A robot's head tilts on two pins, and the same pins squeeze the friction joint that holds it where a hand leaves it. Outward from the fork's outer face each pin carries a 1.5 mm friction washer, a 2 mm yoke plate with an 8.1 mm hole, and a disc spring of 20 x 8.2 mm that is 1 mm high at its working load of 470 N. The fork is 3 mm thick, also with an 8.1 mm hole, and behind it come a 1.6 mm washer and an M6 lock nut, 7 mm high. A shove on the head can load each pin sideways with 250 N; the need is 200 a year.

The nut must set the spring's force, so the pin's shoulder must never seat on anything. I end the 8 mm shank 2 mm inside the 3 mm fork: it still guides the pin, and the nut keeps 1 mm to draw up. The shank is then 2 + 1.5 + 2 + 1 = 6.5 mm long.

Sideways, 250 N on 8 x 2 mm in the fork are 16 MPa. Lengthwise, 470 N in the 4.6 mm relief behind the thread are 28 MPa. Both are small. Bending counts for more: the yoke's middle lies 4.5 mm from that relief, and if the thread's root took it all, 250 × 4.5 / 9.6 would add 117 MPa, which this steel still bears.

The pin is turned from 17 mm hexagon bar in 303 stainless, which cuts freely and needs no plating on the bearing surface. The bar's own flats make a 4 mm head that a spanner holds and that covers the spring's inner rim. The M6 end is 12 mm long: 1 mm of fork, washer and nut take 9.6 mm, and the rest shows that the nut is fully on.

The part in CadQuery (millimetres):

```python
"""Pivot pin. Its shoulder is z = 0, 2 mm inside the fork's outer face; +z points outward, to the head."""

import math

import cadquery as cq

FRICTION_T = 1.5
PIVOT_D = 8
PIVOT_HEAD = (17, 4)
PIVOT_THREAD = 12
PIVOT_ENTRY = 2
DISC_FITTED = 1
YOKE_T = 2
PIVOT_RELIEF = (4.6, 2)


def turned(points):
    """A solid of revolution about z from its (radius, height) corners."""
    return cq.Workplane("XZ").polyline(points).close().revolve(360, (0, 0, 0), (0, 1, 0))


PIVOT_SHOULDER = PIVOT_ENTRY + FRICTION_T + YOKE_T + DISC_FITTED


def stud(d, length, root, relief):
    """The corners of a threaded end under z = 0, with its chamfer and relief."""
    return [(0, -length), (root / 2, -length), (d / 2, (d - root) / 2 - length), (d / 2, -relief), (root / 2, -relief), (root / 2, 0)]


pin = (
    cq.Workplane("XY")
    .workplane(offset=PIVOT_SHOULDER)
    .polygon(6, PIVOT_HEAD[0] / math.cos(math.pi / 6))
    .extrude(PIVOT_HEAD[1])
    .union(turned([*stud(6, PIVOT_THREAD, *PIVOT_RELIEF), (PIVOT_D / 2 - 0.3, 0), (PIVOT_D / 2, 0.3), (PIVOT_D / 2, PIVOT_SHOULDER), (0, PIVOT_SHOULDER)]))
)

result = pin
```
